Both ends of a battery compartment for two D cells in line need a contact plate, and I want the same plate at each end.

Datum is the cells' axis. The plate drops into a slot 14.1 mm wide and 0.45 mm thick, stands on a ledge 11.3 mm below the axis, and is kept down by the lid 9 mm above it. A rib, 1.4 mm wide, supports its back on the centre line. At the plus end a cell's nub, 9 mm in diameter, presses on it. At the minus end it must hold a coil spring, 10 mm outside and 8.4 mm inside, which presses with 8 to 12 N and must not fall off when the cells are out.

A supply wire is soldered on above the cells' axis, clear of spring and nub. It carries about 2 A. Dry use; 40,000 a year.

The ribs of the compartment carry the load, so the plate only has to conduct, hold the spring and take solder. Steel strip, 0.4 mm thick and nickel-plated against rust, does that cheaply. The blank is 14 × 20 mm: it fills the slot's width and ends 0.3 mm below the lid.

Two tabs, 2 mm wide, are lanced from the plate and bent up. Over their outer corners they measure 8.73 mm, and the coil is 8.4 mm inside, so its end turn springs open by 0.33 mm and stays on. At the plus end the plate is turned round. The tabs then point away from the cell, on either side of the supporting rib, and leave a flat face for the nub.

The 1.6 mm wire hole lies 6.5 mm up and 4.5 mm to one side, outside the coil. Piercing, lancing and shearing all fit in one strip die.

The model, in build123d:

```python
"""Terminal. x points up from the cells' axis. At the minus end the coil is pressed over the two lanced tabs; at the plus end they point away from the cell."""

import math
from build123d import *

DRAFT = 0.6
CELL_Z = 19.3
TERMINAL_T, TERMINAL_W, TERMINAL_LOW, TERMINAL_TOP, TERMINAL_HOLE, TERMINAL_HOLE_AT = 0.4, 14, 8, 28, 1.6, (6.5, -4.5)
TAB_W, TAB_L, TAB_AT = 2, 2.5, 4.05  # the tabs spring the coil's end turns open, so it stays on when the cells are out


def slope(height):
    return abs(height) * math.tan(math.radians(DRAFT))


UPRIGHT = (Align.CENTER, Align.CENTER, Align.MIN)


def oblong(x0, x1, y0, y1, z, radius=0):
    with BuildSketch(Plane.XY.offset(z)) as sketch:
        with Locations(((x0 + x1) / 2, (y0 + y1) / 2)):
            if radius:
                RectangleRounded(abs(x1 - x0), abs(y1 - y0), radius)
            else:
                Rectangle(abs(x1 - x0), abs(y1 - y0))
    return sketch.sketch


def post(places, d, root, tip, mode=Mode.ADD, draft=True):
    """Round posts, d across at z = root, that narrow toward z = tip."""
    with Locations(*[(x, y, min(root, tip)) for x, y in places]):
        if draft:
            ends = (d / 2, d / 2 - slope(tip - root))
            Cone(*(ends if root < tip else ends[::-1]), abs(tip - root), align=UPRIGHT, mode=mode)
        else:
            Cylinder(d / 2, abs(tip - root), align=UPRIGHT, mode=mode)


def bore(places, d, floor, mouth, draft=False):
    """Holes, d across at z = floor; long ones widen toward z = mouth."""
    post(places, d + 2 * slope(mouth - floor) * draft, mouth, floor, Mode.SUBTRACT, draft)


with BuildPart() as part:
    extrude(oblong(TERMINAL_LOW - CELL_Z, TERMINAL_TOP - CELL_Z, -TERMINAL_W / 2, TERMINAL_W / 2, 0), TERMINAL_T)
    for side in (-1, 1):
        extrude(oblong(-TAB_W / 2, TAB_W / 2, side * (TAB_AT - TAB_L), side * TAB_AT, 0), TERMINAL_T, mode=Mode.SUBTRACT)
        extrude(oblong(-TAB_W / 2, TAB_W / 2, side * (TAB_AT - TERMINAL_T / 2), side * (TAB_AT + TERMINAL_T / 2), 0), TAB_L + TERMINAL_T / 2)
    bore([TERMINAL_HOLE_AT], TERMINAL_HOLE, 0, TERMINAL_T)

result = part.part
```
